Below the cylinder of a pallet lift, this part joins the two guide columns and carries the stop that ends the upward stroke. 400 a year. From the middle of its top face:

- columns: 20 h6, at x = ±85, with M8 threads in their ends; they reach 3 mm below the top face. Their bushes set the pitch, which may differ from the yoke's by 0.1 mm, and the columns must not be pulled out of line.
- stop: a shock absorber with an M14 × 1.5 thread over its full 67 mm. Fitters turn it to set the lift and lock it with a nut from below.
- load: 754 N upward stroke thrust, pressing down on the stop at the centre, a few times a minute
- a sensor holder may be added, with M5 threads at (−21, 20) and (−28, −8)

This is a beam over 170 mm with its load and its largest hole in the middle. At 60 × 20 mm, the section across the M14 thread carries 754 × 170 / 4 / (46 × 20² / 6), about 10 MPa, which 6061-T6 stands for a very long time. The 20 mm thickness also gives the absorber a long thread.

The moment falls toward the columns, so both ends taper to a 12 mm radius about them. One column seat fits closely. The other is 0.4 mm wider, so its column is clamped wherever the bushes have put it. That works only with cap screws, which are flat under the head and don't centre themselves. They sit in counterbores 9.5 mm deep, with 7.5 mm of metal between head and column.

The yoke is milled from flat bar in two set-ups and tumbled to take off the edges.

The model, in OpenSCAD:

```openscad
// Yoke.

$fn = 96;
eps = 0.01;

LEAD_IN = 0.5;  // chamfer at the mouth of a bore or seat
COLUMN_SPAN = 170;
COLUMN_D = 20;
COLUMN_SEAT = 3;  // depth of the columns' seats
COLUMN_SCREW = 8;
CLEARANCE = COLUMN_SCREW + 1;  // ISO 273 medium
YOKE_W = 60;
YOKE_T = 20;
YOKE_STRAIGHT = 110;
YOKE_END_R = 12;
YOKE_R = 10;
YOKE_SPARES = [[-21, 20], [-28, -8]];  // spare holes, for a sensor holder
YOKE_SPARE_THREAD = 5;
YOKE_FLOAT = 0.4;  // the -x seat is so much wider, and its column is clamped where the bushes put it
YOKE_SEATS = [[COLUMN_SPAN / 2, COLUMN_D], [-COLUMN_SPAN / 2, COLUMN_D + YOKE_FLOAT]];
YOKE_CBORE = 15;
YOKE_CBORE_DEPTH = 9.5;
ABSORBER_D = 14;

// Direction, in degrees, of the radii that end on the line that touches a circle of big_r at the origin and one of r at (x, y), on their left.
function tangent_angle(x, y, r, big_r) = atan2(y, x) + acos((big_r - r) / norm([x, y]));

// Cutter for a hole down from z = 0 with a lead-in.
module bore(d, depth, lead = LEAD_IN) {
    r = d / 2;
    rotate_extrude()
        polygon([[0, eps], [r + lead, eps], [r + lead, 0], [r, -lead], [r, -depth], [0, -depth]]);
}

// Cutter for a screw hole up from z = 0, with a counterbore for the head.
module counterbore_hole(d, cbore_d, cbore_depth, depth) {
    translate([0, 0, -eps]) {
        cylinder(d = d, h = depth + eps);
        cylinder(d = cbore_d, h = cbore_depth + eps);
    }
}

// Each end is a round about its column, met by two slanted flanks.
module yoke_outline() {
    x = YOKE_STRAIGHT / 2;
    y = YOKE_W / 2;
    turn = tangent_angle(COLUMN_SPAN / 2 - x, -y, YOKE_END_R, 0);
    round_x = x - YOKE_R * tan((90 - turn) / 2);
    hull()
        for (side = [-1, 1]) {
            translate([side * COLUMN_SPAN / 2, 0])
                circle(YOKE_END_R);
            for (edge = [-1, 1])
                translate([side * round_x, edge * (y - YOKE_R)])
                    circle(YOKE_R);
        }
}

difference() {
    translate([0, 0, -YOKE_T])
        linear_extrude(YOKE_T)
            yoke_outline();
    for (seat = YOKE_SEATS) {
        translate([seat[0], 0, 0])
            bore(seat[1], COLUMN_SEAT);
        translate([seat[0], 0, -YOKE_T])
            counterbore_hole(CLEARANCE, YOKE_CBORE, YOKE_CBORE_DEPTH, YOKE_T);
    }
    bore(ABSORBER_D, YOKE_T + eps);  // tapped M14 x 1.5
    for (p = YOKE_SPARES)
        translate([p[0], p[1], -YOKE_T - eps])
            cylinder(d = YOKE_SPARE_THREAD, h = YOKE_T + 2 * eps);
}
```
